- Joins a hinge pin to a gate post or to the gate's leaf. Four a gate, 40,000 a year, and one design has to serve both places.
- Datum: the axis of the upright pin, 6 mm in diameter.
- On the post: a 32 mm tube, its centre 46.2 mm from the axis. The line between them is turned about 42 degrees out of the leaf's plane.
- On the leaf: an 8 mm upright rod, its centre 26 mm to the side and 0.75 mm behind the axis.
- Each pin passes a post flag and, below it, a leaf flag. The pin's 97.6 mm shank also holds a 13 mm spacer, a 1.6 mm washer and 3 mm of play.
- Load: 154 N sideways in the leaf's plane, centred on the leaf flag, and 139 N down.
- Welded on, then painted; the pin must still turn.

One strip of sheet can be both plate and bearing if its end is curled round the pin. The shank leaves 80 mm for two flags, so each is 40 mm high.

The plate runs 30 mm from the pin's axis. On the post its edge meets the tube squarely; on the leaf it laps the front of the rod and ends flush with the rod's far side. Being tangent to the curl, it suits both.

Sheet of 2.5 mm curls to a 6.5 mm bore with an inner radius above its thickness, and leaves the pin 0.5 mm of play. The bore is plugged for painting.

With the leaf open at about 126 degrees, the whole 154 N bends the post's plate across: 154 x 30 / 41.7 = 111 MPa. The load's 56 mm offset adds about 110 MPa of twist. S355 carries both easily. A progressive die makes it.

CAD program (FreeCAD, mm):

```python
"""Hinge flag. A plate along +x with its knuckle curled about z."""

import FreeCAD as App
import Part
from FreeCAD import Vector

FLAG_L = 30
FLAG_H = 40
FLAG_T, KNUCKLE_BORE, CURL_ANGLE = 2.5, 6.5, 300

plate = Part.makeBox(
    FLAG_L, FLAG_T, FLAG_H, Vector(0, -KNUCKLE_BORE / 2 - FLAG_T, 0)
)

knuckle = Part.makeCylinder(
    KNUCKLE_BORE / 2 + FLAG_T, FLAG_H, Vector(0, 0, 0), Vector(0, 0, 1), CURL_ANGLE
)
knuckle = knuckle.cut(Part.makeCylinder(KNUCKLE_BORE / 2, FLAG_H))
# the curl ends at -y, where it runs into the plate
knuckle.rotate(Vector(0, 0, 0), Vector(0, 0, 1), 270 - CURL_ANGLE)

flag = plate.fuse(knuckle).removeSplitter()

result = flag
Part.show(result)
```
